A needle guide is locked in place by a ring-shaped bag of plastic beads that goes hard under a vacuum of 0.08 MPa. Your part joins the two: it passes the guide's side load to the beads and closes the bag's middle.

Heights are from the guide's pivot, along its axis.
- The guide is Ø5.97 here and must be able to turn and slide through during assembly.
- The bag is soft silicone. Its inner neck has a bore of Ø8.05 and ends at 58. Its flat top lies at 58.2, from radius 4.6 to 7.2.
- A fixed dome with its outer surface 51.2 mm from the pivot passes underneath as the guide tilts by 5°.
- A turning arm eye, Ø14, begins at 59.8.

Side load: 6 N in use, 30 N in a knock. The part sits in an MRI scanner. Make 20 a year.

The part has to bond to silicone on the outside and guide a smooth shaft on the inside. I print it in resin, flange down, and ream the bore to Ø6. That leaves 0.03 mm of play round the guide.

The sleeve is Ø8, to fill the bag's neck with a thin film of adhesive. It runs from 51.4 to 58.2, so it clears the dome's sphere by at least 0.2 mm at any tilt. Its projected area is 8 × 6.8 = 54 mm², so 6 N presses the beads' side with 0.11 MPa and 30 N with 0.55 MPa. Round beads under 0.08 MPa of vacuum bear two to three times that, roughly 0.2 MPa, before they shear. They hold the guide in use, but a 30 N knock may shift it, so its aim must be checked after any knock, before the needle goes further.

A flange Ø17 and 0.9 mm thick lies on the bag's flat top. It gives a second bond, at right angles to the first, and covers the membrane's edge. Its top is at 59.1, which leaves 0.7 mm to the turning eye. A chamfer at the sleeve's lower end eases it into the neck, and a lead-in at the top of the bore takes the guide.

CAD program (OpenSCAD, mm):

```openscad
// Pack collar. It is bonded into the bag's neck. The guide turns in its reamed bore, and the hardened beads hold its sleeve.

$fn = 96;
eps = 0.01;

PACK_TOP = 58.2;
COLLAR_FLANGE_D = 17;
COLLAR_FLANGE_T = 0.9;
SLEEVE_LOW = 51.4;
HUB_SLEEVE_D = 8;
GUIDE_D = 6;

lead = 0.3;
rounding = 0.5;

r = HUB_SLEEVE_D / 2;
flange = COLLAR_FLANGE_D / 2;
top = PACK_TOP + COLLAR_FLANGE_T;

// A hole down along z from z0 to z1, open at both ends, with a lead-in at z0.
module bore(d, z0, z1, lead) {
    translate([0, 0, z1 - eps])
        cylinder(d = d, h = z0 - z1 + 2 * eps);
    translate([0, 0, z0 - lead])
        cylinder(r1 = d / 2, r2 = d / 2 + lead + eps, h = lead + eps);
}

// The sleeve and its flange, with the flange's top edge rounded.
module body() {
    rotate_extrude()
        polygon(concat(
            [
                [0, SLEEVE_LOW],
                [r - lead, SLEEVE_LOW],
                [r, SLEEVE_LOW + lead],
                [r, PACK_TOP],
                [flange, PACK_TOP]
            ],
            [for (i = [0 : 24])
                let (a = 90 * i / 24)
                [flange - rounding + rounding * cos(a), top - rounding + rounding * sin(a)]],
            [[0, top]]
        ));
}

difference() {
    body();
    bore(GUIDE_D, top, SLEEVE_LOW, lead);
}
```
